The lower arm of a washroom robot has a round opening at the shoulder, 164 mm across, in a flat seat that reaches out to 224 mm. It needs a cover, held by six M5 screws on a 184 mm circle, through which the cable harness enters on the opening's axis. The harness is held in an M40 x 1.5 gland with a lock nut behind, both 46 mm across flats. For the harness to bend into the arm, the gland must sit at least 20 mm out from the seat. The cover meets splashes and detergent and is taken off to change the harness. We build 1,000 robots a year, with one cover each.

The gland has to stand off the arm, so a flat plate won't do. The shape is round with one centre hole, which suits spinning: a mandrel costs far less than press tools, and the wall is thin and seamless. 5052-H32 forms well and resists the wet; paint covers it.

The sheet is 1.9 mm thick. A rim 200 mm across lies on the seat. From the opening's 164 mm the wall slopes inward to a crown 96 mm across, 22 mm deep inside, so the gland sits 23.9 mm out. The slope, about 33° to the seat, and 8 mm bend radii form easily and shed water. The crown is flat under the whole gland and its nut, with a 40.5 mm hole for the M40 thread.

Six 5.5 mm holes are drilled in a jig. On the 184 mm circle the screw heads clear the bend by about 3 mm.

A bead of neutral-cure silicone seals the rim, all round on the 5 mm of flat between the bend and the screw holes. Bare on the seat, with the screws 92 mm apart, so thin a sheet wouldn't keep splashes out of the arm. This kind of silicone doesn't attack aluminium. To change the harness, the fitter takes out the screws and cuts the bead with a thin blade slid in along the seat. Each time the cover is fitted, both faces are cleaned and dried, a new bead is laid, and it cures for a day before it gets wet.

The model, in OpenSCAD:

```openscad
// Hub cover. The inside of the crown is at z = 0 and the arm's seat at z = 22; outward from the arm is -z.

$fn = 96;
eps = 0.1;

CLEARANCE = 5.5;  // M5

DISH_T = 1.9;
DISH_R = 8;

// the rim is sealed to the seat with a bead of silicone, inside the screws
rim = 200;
circle_d = 184;
mouth = 164;
crown = 96;
height = 22;
hole = 40.5;
bolts = 6;

slope = atan2(height, (mouth - crown) / 2);
tangent = DISH_R * tan(slope / 2);  // from a corner to the start of its bend

function polar(radius, angle, centre = [0, 0]) =
    centre + radius * [cos(angle), sin(angle)];

function arc(centre, radius, from, to, steps = 16) =
    [for (i = [0:steps]) polar(radius, from + (to - from) * i / steps, centre)];

function reversed(points) = [for (i = [len(points) - 1:-1:0]) points[i]];

// The inside of a spun cover, from its rim to its crown, or the face that lies so far below it.
function dish_path(by = 0) = concat(
    [[rim / 2, height - by]],
    arc([mouth / 2 + tangent, height - DISH_R], DISH_R - by, 90, 90 + slope),
    arc([crown / 2 - tangent, DISH_R], DISH_R + by, 270 + slope, 270),
    [[hole / 2, -by]]
);

// A bolt circle whose holes straddle the x axis.
module circle_of(count, d) {
    for (k = [0:count - 1])
        rotate([0, 0, (k + 0.5) * 360 / count])
            translate([d / 2, 0, 0])
                children();
}

module cover() {
    difference() {
        rotate_extrude($fn = 360)
            polygon(concat(dish_path(), reversed(dish_path(DISH_T))));

        circle_of(bolts, circle_d)
            translate([0, 0, height - DISH_T - eps])
                cylinder(d = CLEARANCE, h = DISH_T + 2 * eps);
    }
}

cover();
```
